- Turns a toggle link's push into the swing of a clamp's arm, 60 degrees.
- Datum: shaft axis along y, mid-plane y = 0; z up, arm closed.
- Link: 4 thick, 9.5 high with round ends, on a 5.97 pin at z = 14. Its other end moves on a line 17 mm behind the shaft, from z = 14.4 to −9.3.
- The pin turns in two lined bushes, 6 x 8 x 4.
- Housing: 12 mm bushes at y = ±6.9 to ±14.9; walls at y = ±6.6. Room 20.5 above the axis, 8 in front, 8.5 below.
- Arm: two legs, y = ±16.5 to ±25, each with a 9 mm wide notch and a cap that clamps from below.
- Holding load: 5.7 kN at the pin, 40 Nm out at each end.
- 1,500 a year, a million swings.

A crank keyed on a 12 mm shaft would load its key with 80,000 / 6 = 13 kN, so crank and shaft are one piece. It is milled from 42CrMo4 flat bar. Journals and squares are induction hardened to 54 HRC and ground, while the middle stays tough.

The crank is 13 wide, with 0.1 mm to each wall, so the housing sets its end play. A 4.2 slot leaves two ears of 4.4 mm, each with an 8 mm seat for one bush. The slot's floor leans 25 degrees, to clear the link at mid-stroke, and stays 7.2 mm from the axis, outside the journal's core.

The journals are 11.96, with 0.5 root radii. Squares of 8.96 fill the arm's notches and carry 40 Nm each, at about 270 MPa. Their corners are rounded to 11.2, so they pass through the bushes. The journals end at y = ±16.4 and centre the arm's legs.

The model, in FreeCAD:

```python
"""Crank shaft."""

import math

import FreeCAD as App
import Part
from FreeCAD import Vector

RUN = 0.04  # running play, off the shaft
LEAD_IN = 0.3
CRANK = 14
LINK_T = 4
SIDE_PLAY = 0.1
CRANK_W, HUB_R, EAR_R, FORK_FLOOR, FORK_LEAN, FORK_ROOT_R = 13, 7, 6, 7.2, 25, 0.5
FORK_GAP = LINK_T + 2 * SIDE_PLAY
PIN_BUSH_D = 8
JOURNAL_D = 12
JOURNAL_ROOT_R = 0.5
ROOM_DEPTH = CRANK_W / 2 + SIDE_PLAY  # the housing's walls set the crank's end play
BUSH_Y = ROOM_DEPTH + 0.3  # a housing bush that is 0.25 too long still lies behind the wall's face
SQUARE, SQUARE_CORNERS, SQUARE_END = 9, 11.2, 0.3
ARM_OUT, ARM_IN = 50, 33
SHOULDER_Y = ARM_IN / 2 - SIDE_PLAY

Y_AXIS = Vector(0, 1, 0)


def turned(points):
    """The solid of a closed (x, y) profile, revolved about the y axis."""
    wire = Part.makePolygon([Vector(x, y, 0) for x, y in points + points[:1]])
    return Part.Face(wire).revolve(Vector(0, 0, 0), Y_AXIS, 360)


def pin_hole(x, z, d, width):
    """The room of a hole of the linkage along y, chamfered at both mouths."""
    r, c, half = d / 2, LEAD_IN, width / 2
    hole = turned([(0, -half), (r + c, -half), (r, c - half), (r, half - c), (r + c, half), (0, half)])
    return hole.translated(Vector(x, 0, z))


def crank_outline(y):
    lean = math.asin((HUB_R - EAR_R) / CRANK)
    hub_x, hub_z = HUB_R * math.cos(lean), HUB_R * math.sin(lean)
    ear_x, ear_z = EAR_R * math.cos(lean), CRANK + EAR_R * math.sin(lean)
    hub, hub_left = Vector(hub_x, y, hub_z), Vector(-hub_x, y, hub_z)
    ear, ear_left = Vector(ear_x, y, ear_z), Vector(-ear_x, y, ear_z)
    return Part.Face(Part.Wire([
        Part.LineSegment(hub, ear).toShape(),
        Part.Arc(ear, Vector(0, y, CRANK + EAR_R), ear_left).toShape(),
        Part.LineSegment(ear_left, hub_left).toShape(),
        Part.Arc(hub_left, Vector(0, y, -HUB_R), hub).toShape(),
    ]))


r, end = (JOURNAL_D - RUN) / 2, ARM_OUT / 2
journal = turned([
    (0, -SHOULDER_Y),
    (r - LEAD_IN, -SHOULDER_Y),
    (r, LEAD_IN - SHOULDER_Y),
    (r, SHOULDER_Y - LEAD_IN),
    (r - LEAD_IN, SHOULDER_Y),
    (0, SHOULDER_Y),
])

# 9 mm squares for the arm
side = SQUARE - RUN
squares = Part.makeBox(side, 2 * end, side, Vector(-side / 2, -end, -side / 2))
squares = squares.common(Part.makeCylinder(SQUARE_CORNERS / 2, 2 * end, Vector(0, -end, 0), Y_AXIS))
squares = squares.makeChamfer(SQUARE_END, [e for e in squares.Edges if abs(abs(e.CenterOfMass.y) - end) < 1e-6])

crank = crank_outline(-CRANK_W / 2).extrude(Vector(0, CRANK_W, 0))
piece = journal.fuse(squares).removeSplitter().fuse(crank).removeSplitter()
roots = [
    e for e in piece.Edges
    if isinstance(e.Curve, Part.Circle) and abs(e.Curve.Radius - r) < 1e-6 and abs(e.Curve.Center.y) < BUSH_Y
]
piece = piece.makeFillet(JOURNAL_ROOT_R, roots)

# The fork's floor leans to clear the link at mid-stroke
fork = Part.makeBox(4 * CRANK, FORK_GAP, 2 * CRANK, Vector(-2 * CRANK, -FORK_GAP / 2, FORK_FLOOR))
floor_edges = [
    e for e in fork.Edges
    if abs(e.CenterOfMass.z - FORK_FLOOR) < 1e-6 and abs(e.CenterOfMass.x) < 1e-6
]
fork = fork.makeFillet(FORK_ROOT_R, floor_edges)
fork.rotate(Vector(0, 0, 0), Y_AXIS, -FORK_LEAN)
piece = piece.cut(fork)
piece = piece.cut(pin_hole(0, CRANK, PIN_BUSH_D, CRANK_W))

result = piece.removeSplitter()
Part.show(result)
```
